- Fairs the right panel of a drone's V-tail into the tail cone and holds the removable panel by hand. One per aircraft, 100 a year.
- The panel's chord plane rises 33° from the centre line at z 226 above ground. The joint face is 68 out along it. Distances below run ahead of the trailing edge (y 1287 from the nose) and inboard from that face.
- The panel's root is a symmetrical section, chord 218, about 19 thick.
- The tail cone is a rounded body, 28 to 40 in half width.
- A 10 mm joiner enters at 147 and runs through to a frame in the cone, where it ends 43 inboard in a 10.3 bore. It has a 4 mm wide groove centred 13 inboard, for an M3 thumb screw from above.
- A 4 mm pin enters 12 deep at 65.
- A socket of 11 × 4, 7 deep, sits at 105 with a lead behind it.
- Panel load 26 N at 30 m/s, at worst at mid chord.

The joiner carries the panel's bending into the frame and this piece together, so this piece has to locate, lock, fair and bear the joiner. With the same play in both bores, the joiner tilts until it touches at this piece's mouth and at its own inner end. The 26 N acts about 143 mm outboard of the face, so the mouth takes 26 × (143 + 43) / 43 = 112 N. When the panel lifts, the thumb screw's tip can take it first, 30 mm from the inner end: 26 × 186 / 30 = 161 N, or 3.2 MPa round a 4 × 4 mm insert. With the 26 N at mid chord of the tapering panel, about 59 mm behind the joiner, the pin 82 mm away takes 26 × 59 / 82 = 19 N. The mouth stands about 28 mm off the cone, so its 112 N bends the joiner's solid web with 3,100 N mm. At 16 × 19 mm less the bore, about 900 mm³, that is 3.5 MPa, and PA12 bears over 40. A thin shell with that web is enough.

One end is saddled to the cone, the other is an aerofoil, and bores run through at an angle. Sintered PA12 makes that in one piece, open toward the cone so that the powder comes out.

Walls are 1.2 mm. Solid webs stand only where something enters: 16 mm wide for the joiner and the socket, 9 for the pin. Bores of 10.3 and 4.3 mm let the panel slide on by hand. A 9 mm boss on top takes an M3 heat-set insert, so the thumb screw runs in metal right above the groove. The saddle leaves 0.1 mm for glue, and the outside is painted.

The part in FreeCAD (millimetres):

```python
"""Right tail root, mirrored from the left one. In the finished piece x runs inboard from the joint face, y aft from the trailing edge and z up from the chord plane."""

import math
import FreeCAD as App
import Part
from FreeCAD import Vector

GLUE = 0.1
HULL_ROWS = [(0, 6, 156, 150, 144, 2, 2), (2, 16, 163, 150, 138, 2, 2), (8, 31, 174, 151, 130, 2.3, 2.3), (18, 45, 184, 153, 124, 2.6, 2.5),
             (36, 60, 196, 156, 118, 2.8, 2.7), (68, 76, 213, 161, 112, 3, 2.8), (130, 90, 239, 170, 103, 3, 2.9), (210, 95, 262, 180, 98, 3, 2.9),
             (300, 93, 279, 190, 95, 3, 2.9), (345, 91, 284, 194, 95, 3, 2.9), (368, 90, 286, 197, 97, 3, 2.9), (390, 88, 287, 199, 108, 3, 2.9),
             (412, 87, 288, 201, 127, 3, 2.9), (436, 86, 289, 203, 135, 3, 2.9), (470, 84, 289, 205, 137, 3, 2.9), (530, 82, 288, 208, 137, 3, 2.9),
             (620, 78, 283, 212, 138, 3, 2.9), (720, 72, 277, 215, 141, 3, 2.9), (850, 61, 272, 220, 153, 2.9, 2.8), (980, 47, 269, 226, 173, 2.8, 2.7),
             (1100, 37, 268, 231, 191, 2.6, 2.5), (1210, 31, 268, 237, 204, 2.3, 2.3), (1300, 28, 268, 240, 212, 2.1, 2.1), (1335, 28, 268, 240, 212, 2.1, 2.1)]
HULL_DRAFT = 1.5  # both halves lean away from the seam
EDGE = 0.8
PRINT_WALL = 1.2
SCREW_BOSS = 9
VEE, VEE_Z, TAIL_EDGE_Y, TAIL_ROOT = 33, 226, 1287, 68
TAIL_FOIL = [(40, 3.72), (31, 4.05), (22, 4.05), (13, 3.6), (6, 2.85), (2.5, 2.05), (0.7, 1.2)]
TAIL_LENGTH, TAIL_ROOT_CHORD, TAIL_TIP_CHORD = 264, 218, 144
TAIL_JOINER_Y = -147
TAIL_JOINER_D = 10
TAIL_SCREW, TAIL_BOSS, TAIL_PIN_Y, TAIL_PLUG_Y, TAIL_PLUG = -13, 11.5, -65, -105, (11, 4, 7)


def block(x, y, z):
    return Part.makeBox(x[1] - x[0], y[1] - y[0], z[1] - z[0], Vector(x[0], y[0], z[0]))


def bar(start, end, d):
    way = end - start
    return Part.makeCylinder(d / 2, way.Length, start, way)


def about(middle, size):
    return middle - size / 2, middle + size / 2


def curve(xs, ys):
    """A smooth function through the points that never overshoots them."""
    rates = [(q - p) / (b - a) for a, b, p, q in zip(xs, xs[1:], ys, ys[1:])]
    slopes = [rates[0], *(2 * p * q / (p + q) if p * q > 0 else 0 for p, q in zip(rates, rates[1:])), rates[-1]]

    def value(x):
        k = min(max(sum(a <= x for a in xs) - 1, 0), len(xs) - 2)
        h = xs[k + 1] - xs[k]
        t = (x - xs[k]) / h
        return (1 + 2 * t) * (1 - t) ** 2 * ys[k] + t * (1 - t) ** 2 * h * slopes[k] + t * t * (3 - 2 * t) * ys[k + 1] + t * t * (t - 1) * h * slopes[k + 1]

    return value


def ring(points):
    spline = Part.BSplineCurve()
    spline.interpolate(Points=points, PeriodicFlag=True, Parameters=[float(k) for k in range(len(points) + 1)])
    return Part.Wire([spline.toShape()])


def pod(rows, inset, step, count, draft):
    """A body along y through rows of full ovals, or the room that lies inset under its skin, open at its far end. draft is for halves pulled along x."""
    marks = [0]
    for a, b in zip(rows, rows[1:]):
        marks.append(marks[-1] + math.hypot(b[0] - a[0], b[1] - a[1]))
    columns = [curve(marks, column) for column in zip(*rows)]

    def spot(t, angle):
        y, half, top, mid, bottom, n_above, n_below = (f(t) for f in columns)
        c, s = math.sin(angle), -math.cos(angle)
        high, n = (top - mid, n_above) if s > 0 else (mid - bottom, n_below)
        r = (abs(c) ** n + abs(s) ** n) ** (-1 / n)
        return Vector(r * c * half, y, mid + r * s * (high - math.tan(math.radians(draft)) * abs(half * r * c)))

    def inside(t, angle):
        normal = (spot(t + 0.2, angle) - spot(t - 0.2, angle)).cross(spot(t, angle + 0.01) - spot(t, angle - 0.01))
        return spot(t, angle) - normal * (inset / normal.Length)

    stations = []
    for a, b in zip(marks, marks[1:]):
        parts = math.ceil((b - a) / step)
        stations += [a + (b - a) * k / parts for k in range(parts)]
    stations.append(marks[-1])
    rings = [[inside(t, k * math.tau / count) for k in range(count)] for t in stations]
    rings[0] = [Vector(p.x, rows[0][0] + inset, p.z) for p in rings[0]]
    rings[-1] = [Vector(p.x, rows[-1][0] + 3 * abs(inset), p.z) for p in rings[-1]]
    return Part.makeLoft([ring(r) for r in rings], True, False, False, 8)


def hull(inset=0.0):
    return pod(HULL_ROWS, inset, 36, 40, HULL_DRAFT)


def inward(points, inset):
    """An anticlockwise run of points, less its two ends, moved in by inset."""
    moved = []
    for before, here, after in zip(points, points[1:], points[2:]):
        a, b = here - before, after - here
        way = a * (1 / a.Length**2) + b * (1 / b.Length**2)
        way.normalize()
        moved.append(here + Vector(0, -way.z, way.y) * inset)
    return moved


# The tail panel's own x runs outboard, y aft and z up, from the root's trailing edge.
TAIL_PLACE = App.Placement(Vector(0, TAIL_EDGE_Y, VEE_Z), App.Rotation(Vector(0, 1, 0), -VEE)) * App.Placement(Vector(TAIL_ROOT, 0, 0), App.Rotation())
TAIL_SLOPE = TAIL_FOIL[0][1] / (100 - TAIL_FOIL[0][0])  # of the straight run to the trailing edge


def foil(x, inset=0.0, aft=0.0):
    """The tail's section at x, cut off square at aft."""
    chord = TAIL_ROOT_CHORD + (TAIL_TIP_CHORD - TAIL_ROOT_CHORD) * x / TAIL_LENGTH

    def spot(share, height, side):
        return Vector(x, (share / 100 - 1) * chord, side * (height / 100 * chord + EDGE * min(share / 12, 1)))

    points = inward([Vector(x, 0, EDGE), *(spot(f, h, 1) for f, h in TAIL_FOIL), Vector(x, -chord, 0),
                     *(spot(f, h, -1) for f, h in TAIL_FOIL[::-1]), Vector(x, 0, -EDGE)], inset)
    height = EDGE - aft * TAIL_SLOPE - inset * math.hypot(1, TAIL_SLOPE)
    top, under = Vector(x, aft, height), Vector(x, aft, -height)
    first, last = points[0] - top, under - points[-1]
    first.normalize()
    last.normalize()
    nose = Part.BSplineCurve()
    nose.interpolate(Points=points, InitialTangent=first, FinalTangent=last)
    return Part.Wire([Part.LineSegment(top, points[0]).toShape(), nose.toShape(),
                      Part.LineSegment(points[-1], under).toShape(), Part.LineSegment(under, top).toShape()])


def body(start, end, inset=0.0, aft=0.0):
    return Part.makeLoft([foil(x, inset, aft) for x in (start, end)], True, True)


def make_left_tail_root():
    start, seat = 20 - TAIL_ROOT, Vector(TAIL_SCREW, TAIL_JOINER_Y, TAIL_BOSS)
    root = body(start, 0)
    room = body(start - 1, -PRINT_WALL, PRINT_WALL, -22)
    for y, width in ((TAIL_JOINER_Y, 16), (TAIL_PLUG_Y, 16), (TAIL_PIN_Y, 9)):
        room = room.cut(block((start - 2, 1), about(y, width), (-20, 20)))
    root = root.cut(room)
    fuselage = hull(-GLUE)
    fuselage.Placement = TAIL_PLACE.inverse()
    root = root.cut(fuselage)
    root = root.fuse(bar(seat, seat - Vector(0, 0, 4), SCREW_BOSS))
    for depth, d in ((5, 4), (TAIL_BOSS, 3.3)):  # for an M3 heat-set insert
        root = root.cut(bar(seat, seat - Vector(0, 0, depth), d))
    for x, y, d in ((start, TAIL_JOINER_Y, TAIL_JOINER_D + 0.3), (-14, TAIL_PIN_Y, 4.3), (start, TAIL_PLUG_Y, 4)):
        root = root.cut(bar(Vector(x, y, 0), Vector(1, y, 0), d))
    return root.cut(block((-TAIL_PLUG[2] - GLUE, 1), about(TAIL_PLUG_Y, TAIL_PLUG[0] + 2 * GLUE), about(0, TAIL_PLUG[1] + 2 * GLUE)))


result = make_left_tail_root().mirror(Vector(0, 0, 0), Vector(1, 0, 0))
Part.show(result)
```
